A control cabinet's wired mounting plate weighs 62 kg. It is hoisted to the open front, set on two slides under the roof, pushed to the rear and bolted. Design the slide; one hangs at each side.

- Datum: the roof's underside at the cabinet's middle; x outward, y rearward.
- The roof is flat steel sheet there, and can be welded to.
- The plate hangs by two hooked lips, one per slide. Each lip is 75 long in y, 2.7 thick, and spans x 365 to 387. Its underside runs 47 below the roof.
- The lips enter below the roof's front skirt, which hangs 38 down with its inner face at y −292.6. They must land as soon as they are past it. At the end of travel they lie at y 117 to 192.
- Room: x 350 to 384; cables run inside that, and the hooks' upright parts outside.
- Load: 304 N on each slide, greased, during assembly and any later removal.
- 600 a year.

The lip needs a ledge 47 below the roof, open toward the outside. An angle does that with one bend. It is laser cut from DC01, 2.66 thick, welded to the roof by its upright leg and powder coated with the frame.

- **Height:** the ledge is 47 down, so a lip on it passes 6 below the front skirt.
- **Ledge:** the leg is 25 wide, from x 355 to 380. The lip overlaps it by 15, and 4 remains to the hook's upright part.
- **Thickness:** with the load at the ledge's outer edge, 304 × 22.3 / (75 × 2.66² / 6) = 77 MPa. In 1.9 sheet it would be 156 MPa, above the 140 that can be counted on from DC01.
- **Length 500:** from y −290, just behind the skirt, to 210. The lips therefore land at once, and at the end of their travel still have 18 of ledge behind them.
- **Both sides:** the angle has no holes and is alike from end to end, so turning it round makes the other slide.

The part in CadQuery (millimetres):

```python
"""Plate slide. Its origin, on top of the ledge, lies at x 355, y -40 and 47.1 below the roof's underside; z is up."""

import cadquery as cq

HEIGHT = 2150
PLINTH_H = 200
FRAME_T = 1.9
HEAVY_T = 2.66

DOOR_FOOT = 220
DOOR_H = HEIGHT - DOOR_FOOT
MID_Z = DOOR_FOOT + DOOR_H / 2
SILL_H = 25
BASE_Z = PLINTH_H + SILL_H
ROOF_Z = 2 * MID_Z - BASE_Z
CEILING_Z = ROOF_Z - FRAME_T
SLIDE_Z = 2096
SLIDE_W = 25
SLIDE_L = 500


def make_plate_slide():  # an angle under the roof: the mounting plate is pushed in along two, and hangs on them while it is bolted
    top = CEILING_Z - SLIDE_Z
    return (
        cq.Workplane("XZ")
        .moveTo(0, top)
        .lineTo(0, HEAVY_T)
        .tangentArcPoint((2 * HEAVY_T, -HEAVY_T), relative=False)
        .lineTo(SLIDE_W, -HEAVY_T)
        .lineTo(SLIDE_W, 0)
        .lineTo(2 * HEAVY_T, 0)
        .tangentArcPoint((HEAVY_T, HEAVY_T), relative=False)
        .lineTo(HEAVY_T, top)
        .close()
        .extrude(SLIDE_L / 2, both=True)
    )


result = make_plate_slide()
```
